This is the body that ties together everything that steers on a small indoor vehicle. The datum is the floor under the vertical kingpin; "ahead" is forward.

- Kingpin: its foot is 40 mm across and reaches down to 64 mm.
- Axle: 25 mm, crosswise, 35 mm behind and 100 mm up. The wheel hubs' inner faces are 144 mm apart.
- Feeler arm: 40 mm square tube, lying on top 110 mm ahead, underside at 210 mm.
- Handle mounting: a flat plate closes the front, 177 mm ahead.
- Right side: a socket with M16 x 1.5 thread, 140 mm ahead, 180 mm up.
- Top: two M12 x 1.5 cable glands, 48 mm behind, 14 mm to each side.

A wall stands 210 mm behind the kingpin. At a floor joint one wheel may take 2,000 N, 101 mm from the centre. Dry, dusty halls. 250 a year.

Kingpin, axle, arm and handle meet on different sides of one body, so a rectangular tube suits it: it has a side for each, and only holes are added. It is S235, 120 x 140 x 5 mm and 247 mm long. That is no standard tube size, and 62 m a year is too little to have it rolled. So two channels with 70 mm legs are folded from 5 mm sheet and butt-welded through the full wall along both sides, 140 mm above the floor, where the seams clear the holes for axle and socket. Then the body is drilled and tapped.

The 120 mm width leaves 12 mm to each wheel hub. The height runs from 70 mm above the floor to the arm's seat at 210 mm.

The kingpin passes through the top and bottom walls, whose middles are 135 mm apart. One wheel's 2,000 N acts 101 mm to the side and 35 mm behind, so 107 mm from the kingpin's axis. That makes 214 N m, which the walls take as a pair of 1,580 N forces. On 40 x 5 mm that is 7.9 MPa. The axle likewise passes through both side walls.

The tube ends 70 mm behind the kingpin, 22 mm past the glands. Its open front end takes the handle's plate. The 5 mm wall gives the socket's thread about three turns.

The model, in build123d:

```python
"""Steering head. The origin is on the kingpin's axis at half the tube's height, 140 mm above the floor; ahead is -y, right is -x and up is +z."""

from build123d import *

X = Vector(1, 0, 0)
Z = Vector(0, 0, 1)
SIDES = (1, -1)
UP = (Align.CENTER, Align.CENTER, Align.MIN)
HEAD_W = 120
HEAD_H = 140
HEAD_WALL = 5
HEAD_R = 10
HEAD_Z = 70
HEAD_REAR = 70
HEAD_FRONT = -177
FRONT_D = 200
TRAIL = 35
FRONT_AXLE_D = 25
KINGPIN_FOOT = 40
HEAD_SOCKET = (-140, 180)
HEAD_SOCKET_D = 16
HEAD_GLAND_X = 14
HEAD_GLAND_Y = 48
GLAND_D = 12


def aim(at, way, across=None):
    """The place at that point whose z axis points that way."""
    return Location(Plane(at, x_dir=across, z_dir=way))


def bore(spots, way, d, depth):
    """Cuts a round hole from each spot."""
    with Locations(*(aim(at, way) for at in spots)):
        Cylinder(d / 2, depth, align=UP, mode=Mode.SUBTRACT)


with BuildPart() as head:
    with BuildSketch(Plane.XZ.offset(-HEAD_REAR)):
        RectangleRounded(HEAD_W, HEAD_H, HEAD_R)
        RectangleRounded(HEAD_W - 2 * HEAD_WALL, HEAD_H - 2 * HEAD_WALL, HEAD_R - HEAD_WALL, mode=Mode.SUBTRACT)
    extrude(amount=HEAD_REAR - HEAD_FRONT)
    bore([(0, 0, -HEAD_H / 2)], Z, KINGPIN_FOOT, HEAD_H)
    bore([(-HEAD_W / 2, TRAIL, FRONT_D / 2 - HEAD_Z - HEAD_H / 2)], X, FRONT_AXLE_D, HEAD_W)
    bore([(-HEAD_W / 2, HEAD_SOCKET[0], HEAD_SOCKET[1] - HEAD_Z - HEAD_H / 2)], X, HEAD_SOCKET_D, HEAD_WALL)  # M16 x 1.5
    bore([(s * HEAD_GLAND_X, HEAD_GLAND_Y, HEAD_H / 2) for s in SIDES], -Z, GLAND_D, HEAD_WALL)  # M12 x 1.5

result = head.part
```
